Racers change the cell of this palm-sized hovercraft by hand between heats, so its holder must let the cell slide in from astern and keep it there in a crash. The cell is a soft pouch, 6 wide, 11 high on edge and 45 long, weighs 6.3 g and can swell by a tenth. Distances are in mm from an M2 hole in the 1 mm deck, forward positive. The cell's nose stops at +11.7. Slots 4.2 x 2.2 lie lengthwise at −5.8 and +4.7. A screw head, 4 wide and 1.6 high, stands at +9.9. Two fan ducts of 19 radius stand at +22.5, 20 to either side, with lips 6 above the deck. The ducts of two more fans begin 10.5 behind the hole. 1,000 a year.

A stiff print can't grip a pouch that swells, so the grip comes from foam. The holder is a PETG sleeve, 15 mm long with 1.2 mm walls, printed on its aft end so that the cell's way stands upright.

The way is 6.6 mm wide for a swollen cell and 12.9 mm high. That leaves 1.9 mm for a 3 mm foam pad on the floor, squeezed by 1.1 mm. I estimate 6 N of friction, or 6 / (0.0063 x 9.81), about 97 times the cell's weight. The floor falls toward the mouth, so the pad's edge lies no higher than the cell's underside and doesn't catch it.

A 1.2 mm strap round the nose stops the cell. Its corners are cut off and clear the duct lips by about 0.4 mm, and it starts 3.1 mm up, over the screw head. One screw holds the sleeve, reached through a 5.6 mm window in the roof and covered by the pad. Two tongues stop it turning.

The model, in build123d:

```python
"""Battery holder. A sleeve that holds the cell on edge, with a strap for its nose; the driver reaches its screw through the round window."""

from build123d import *

ON_BASE = (Align.CENTER, Align.CENTER, Align.MIN)
HANGING = (Align.CENTER, Align.CENTER, Align.MAX)
DECK_T = 1
M2_PRINTED = 2.4
HEAD_D = 4
TAB_W, TAB_L = 2, 4  # two tongues line up each printed holder in the deck
TAB_FLAT = 0.3
LEAD_IN = 0.3
CELL_T = 6
CELL_H = 11
CELL_FRONT_Y = -10.8
CELL_NOSE = 0.8
CELL_PLAY = 0.6  # room for a pouch that has swollen by a tenth
CELL_PAD, CELL_PAD_SQUEEZE = (6, 14, 3), 1.1
CRADLE_W, CRADLE_L, CRADLE_H = 9, 15, 16.7
CRADLE_Y = -22.5
CRADLE_FLOOR = 2.6
CRADLE_RAMP = 4.5  # the floor falls toward the mouth, so that the cell rides up the pad and never meets its edge
CRADLE_ROOM = CELL_PAD[2] - CELL_PAD_SQUEEZE + CELL_H
CRADLE_R = 1
CRADLE_WINDOW_D, CRADLE_BULGE_D = 5.6, 10
CRADLE_SEAT = 1  # plastic under its screw's head
CRADLE_TAB_PITCH = 10.5
STRAP_T, STRAP_TOP = 1.2, 10  # a strap round the cell's nose stops it short of the lift ducts
TAB_Y = TAB_L / 2 - TAB_FLAT  # the first tongue's middle, from the face that its holder is printed on


def tongues(face_y, way, pitch):
    """The first is flush with the face that its holder is printed on; the second begins with a ramp, to print without support."""
    start = TAB_Y + pitch - TAB_L / 2
    with BuildPart(mode=Mode.PRIVATE) as tabs:
        with BuildSketch():
            with Locations(*[(0, face_y + way * (TAB_Y + k * pitch)) for k in (0, 1)]):
                SlotOverall(TAB_L, TAB_W, rotation=90)
        extrude(amount=-DECK_T)
        chamfer(tabs.edges().group_by(Axis.Z)[0], LEAD_IN)
        with BuildSketch(Plane.YZ):
            for cut in ([(0, 1), (0, -2), (-1, -2), (-1, 1)], [(start - 0.5, 0.6), (start + 2.1, -2), (start - 0.5, -2)]):
                Polygon(*[(face_y + way * y, z) for y, z in cut[::-way]], align=None)
        extrude(amount=TAB_W, both=True, mode=Mode.SUBTRACT)
    return tabs.part


def cradle_floor(aft, front):
    """Corners (y, z) of the battery holder's floor between two places, from its ramp forward."""
    knee = CRADLE_RAMP - CRADLE_L / 2
    return [(aft, CRADLE_FLOOR - CELL_PAD_SQUEEZE * (knee - aft) / (knee + CELL_PAD[1] / 2)), (knee, CRADLE_FLOOR), (front, CRADLE_FLOOR)]


room_w, nose_y = CELL_T + CELL_PLAY, CELL_FRONT_Y - CRADLE_Y
with BuildPart() as cradle:
    with BuildSketch(Plane.XZ):
        with Locations((0, CRADLE_H / 2)):
            RectangleRounded(CRADLE_W, CRADLE_H, CRADLE_R)
    extrude(amount=CRADLE_L / 2, both=True)
    Cylinder(CRADLE_BULGE_D / 2, CRADLE_H, align=ON_BASE)
    with BuildSketch(Plane.XZ):
        with Locations((0, CRADLE_FLOOR + CRADLE_ROOM / 2)):
            RectangleRounded(room_w, CRADLE_ROOM, CRADLE_R / 2)
    extrude(amount=CRADLE_L / 2, both=True, mode=Mode.SUBTRACT)
    with BuildSketch(Plane.YZ):  # ramp
        mouth, knee, front = cradle_floor(-CRADLE_L / 2, 0)
        Polygon(mouth, knee, (knee[0], knee[1] + CRADLE_R), (mouth[0], knee[1] + CRADLE_R), align=None)
    extrude(amount=room_w / 2, both=True, mode=Mode.SUBTRACT)
    for y, grown in ((-CRADLE_L / 2, LEAD_IN), (LEAD_IN - CRADLE_L / 2, 0)):  # lead-in
        with BuildSketch(Plane.XZ.offset(-y)):
            with Locations((0, CRADLE_FLOOR + CRADLE_ROOM / 2)):
                RectangleRounded(room_w + 2 * grown, CRADLE_ROOM + 2 * grown, CRADLE_R / 2 + grown)
    loft(mode=Mode.SUBTRACT)
    with BuildSketch(Plane.XY.offset(CRADLE_FLOOR + CRADLE_R / 2)):  # strap
        for half, end, corner, mode in ((CRADLE_W / 2, nose_y + STRAP_T, CELL_NOSE + STRAP_T, Mode.ADD), (room_w / 2, nose_y, CELL_NOSE, Mode.SUBTRACT)):
            side = [(half, CRADLE_L / 2), (half, end - corner), (half - corner, end)]
            Polygon(*side, *[(-x, y) for x, y in reversed(side)], align=None, mode=mode)
    extrude(amount=STRAP_TOP - CRADLE_FLOOR - CRADLE_R / 2)
    with Locations((0, 0, CRADLE_H)):
        Cylinder(CRADLE_WINDOW_D / 2, CRADLE_H / 2, align=HANGING, mode=Mode.SUBTRACT)
    with Locations((0, 0, CRADLE_FLOOR)):
        CounterBoreHole(M2_PRINTED / 2, HEAD_D / 2 + 0.3, CRADLE_FLOOR - CRADLE_SEAT, CRADLE_FLOOR)
    add(tongues(-CRADLE_L / 2, 1, CRADLE_TAB_PITCH))

result = cradle.part
```
